- Landing leg of a 31 kg multirotor, leaning 32° from upright.
- Datum: where the leg's axis meets the deck's underside; distances run down the axis, in mm.
- Upper end: a round socket, 30.2 bore, with its floor at 27 and its mouth at 88. An M4 screw crosses it at 68.
- Lower end: a rubber foot with a 30.1 bore, bonded on. The bore's floor is at 262.7 and the foot's centre at 264.7.
- Load, estimated for a 0.8 m/s landing: 950 N up from the ground at the foot. Rubber on dry ground grips with a friction of at least 0.3.
- Should be cheap and quick to replace; low mass wanted.
- Wet grass, −10 to 40 °C; 200 a year.

The socket and foot set a 30 mm outside and a length of 235.7 mm. What remains is the wall and the material.

I use phenolic laminate tube with a 1.5 mm wall. It weighs about 43 g, half as much as aluminium. Bending is worst at the socket's mouth, 176.7 mm from the foot's centre. With the foot gripping at 0.3, the side load is 950 × (sin 32° − 0.3 cos 32°) = 262 N, which gives 51 MPa, and the push along the leg adds 7. That is on dry ground. Wet grass may grip at only 0.2: the side load is then 342 N, and the total about 73 MPa.

On ice, with no grip, the total would be about 104 MPa, close to what such laminate bears. I accept that: the leg is a sawn tube held by one screw, and cheap to renew. A drop test must confirm it.

The only machining is a 4.5 mm cross hole, 41 mm from the upper end. That leaves ample laminate beyond the screw.

The model, in build123d:

```python
"""Rear leg. The origin is the brief's datum; z runs up the leg, so distances down it are negative."""

import math
from build123d import *

ARM_HEIGHT = 285
CLEAR = {3: 3.4, 4: 4.5, 6: 6.6}
SOCKET = 64
DECK_T = 1.5
DECK_TOP = SOCKET / 2 + DECK_T
REAR_LEG = ((205, 68), 42, 32)
LEG_D = 30
LEG_WALL = 1.5
LEG_HEAD = 27
LEG_PIN = 68
FOOT_D = 54
FOOT_FLOOR = 2
HIGH = (Align.CENTER, Align.CENTER, Align.MAX)


def facing(at, way):
    """A place at a point whose z axis is the given way."""
    return Plane(at, z_dir=way).location


def drill(places, d, depth):
    """Holes that go in along -z of each place."""
    with Locations(*places):
        Cylinder(d / 2, depth, align=HIGH, mode=Mode.SUBTRACT)


def leg_length(lean):
    """From the lower deck to the foot's centre."""
    return (ARM_HEIGHT - DECK_TOP - FOOT_D / 2) / math.cos(math.radians(lean))


def leg_pin(radius):
    return facing((0, radius, -LEG_PIN), (0, 1, 0))


lean = REAR_LEG[2]

with BuildPart() as tube:
    with BuildSketch(Plane.XY.offset(-LEG_HEAD)):
        Circle(LEG_D / 2)
        Circle(LEG_D / 2 - LEG_WALL, mode=Mode.SUBTRACT)
    extrude(amount=LEG_HEAD + FOOT_FLOOR - leg_length(lean))
    drill([leg_pin(LEG_D / 2)], CLEAR[4], LEG_D)

result = tube.part
```
